When a laboratory bottle is poured, this part must make the last drop break off at the mouth, and it must come off by hand for washing. Taking the glass rim as zero, the rim is flat from 32.4 to 36.6 mm diameter; outside, the glass widens from 37.8 mm at the top to a bead of 38.4 ±0.2 mm at 2.1 to 2.4 mm down, narrows at 18 degrees a side to 37.6 mm, and meets a wide step 4 mm down. A screw cap passes over with thread crests of 42.3 mm or more, its roof stops 2 mm above the rim, and its seat covers the rim out to 35.2 mm; 500,000 are needed a year, for water, ethanol, bleach and 121 C steam under a loosened cap.

The drop needs a thin edge that water wets poorly, and the fit needs a hoop that stretches, so I mould it in polypropylene. A flare rises 0.7 mm above the rim to an edge 40.8 mm across, which, once the ring is stretched on, still leaves 0.6 mm a side inside the cap's thread.

An unbroken inward bead of 37.7 mm holds it. The bead passes the glass with 0.35 mm a side, or 1.9% of stretch, and comes to rest on the 18 degree flank still stretched by about 0.18 mm. That pulls the ledge onto the rim and closes the path behind the ring. The ledge starts at 35.8 mm, clear of the cap's seat.

The skirt is 0.55 mm thick at its waist and ends 3.3 mm down, leaving 0.7 mm for a thumbnail. Its 1.8% undercut strips off the core once the outer sleeve has drawn back. In steam, polypropylene grows by about 1.5%, or 0.28 mm a side, so the average ring too will let go of the flank, though its bead stays caught under the glass bead by some 0.07 mm a side. On the smallest glass bead, 38.2 mm, the overlap of 0.25 mm a side is gone as well, and the loosest rings only rest on the rim. On an upright bottle they grip again on cooling.

The model, in OpenSCAD:

```openscad
// Pouring ring.

$fn = 360;

BEAD_D = 38.4;  // holds the pouring ring
BEAD_R = 0.7;
RING_H = 4;
RING_TOP = 0.7;
RING_WALL = 0.55;
RING_BORE = 38.4;
RING_WAIST = 2.1;  // from here down the skirt closes in on its bead
LEDGE_D = 35.8;  // the ledge stops the ring on the flat rim
LEDGE = 0.25;  // its inner edge
EDGE_D = 40.8;  // fitted, it passes 0.6 a side inside the GL 45 cap's crests of 42.3 or more
EDGE = 0.5;  // land of the pouring edge
SNAP = 0.35;  // overlap a side of the ring's unbroken bead with the glass bead; seated, it keeps half and seals
SNAP_LEAD = 0.3;  // length of its lead-in
SNAP_CHAMFER = 0.1;  // depth of its lead-in
SNAP_LAND = 0.1;
FOOT = 0.45;  // width of the skirt's lower end
SNAP_D = BEAD_D - 2 * SNAP;
RING_REACH = RING_H - RING_TOP;
ARC_STEPS = 12;  // segments of a rounding

function unit(v) = v / norm(v);
function point(c) = [c[0], c[1]];

// Points of an arc of radius r that rounds corner p between its neighbours.
function rounding(before, p, after, r) =
    let (
        a = unit(before - p),
        b = unit(after - p),
        half = acos(a * b) / 2,
        centre = p + unit(a + b) * r / sin(half),
        start = p + a * r / tan(half) - centre,
        from = atan2(start[1], start[0]),
        sweep = (cross(a, b) < 0 ? 1 : -1) * (180 - 2 * half)
    )
    [for (i = [0:ARC_STEPS])
        let (t = from + sweep * i / ARC_STEPS)
        centre + r * [cos(t), sin(t)]];

// A face from its corners: [radius, height], or [radius, height, rounding].
module half_section(corners) {
    n = len(corners);
    polygon([for (i = [0:n - 1])
        let (c = corners[i])
        each len(c) > 2
            ? rounding(point(corners[(i + n - 1) % n]), point(c), point(corners[(i + 1) % n]), c[2])
            : [c]]);
}

// Corners of the ring's inside, from the foot of its skirt over the snap bead up to the ledge.
function ring_bore() =
    let (crest = SNAP_LEAD - RING_REACH)
    [
        [SNAP_D / 2 + SNAP_CHAMFER, -RING_REACH],
        [SNAP_D / 2, crest],
        [SNAP_D / 2, crest + SNAP_LAND],
        [RING_BORE / 2, -RING_WAIST, 1],
        [RING_BORE / 2 - 0.1, 0, BEAD_R],
        [LEDGE_D / 2, 0]
    ];

// Half section of ledge, flare, pouring edge and skirt.
module ring_section() {
    outside = RING_BORE / 2 + RING_WALL;
    funnel = [
        [LEDGE_D / 2 + 0.05, LEDGE],
        [EDGE_D / 2 - EDGE, RING_TOP],
        [EDGE_D / 2, RING_TOP],
        [EDGE_D / 2, RING_TOP - EDGE]
    ];
    skirt = [
        [outside + 0.05, -EDGE, 1],
        [outside, -RING_WAIST, 1],
        [SNAP_D / 2 + SNAP_CHAMFER + FOOT, -RING_REACH]
    ];
    half_section(concat(ring_bore(), funnel, skirt));
}

module ring() {
    rotate_extrude() ring_section();
}

ring();
```
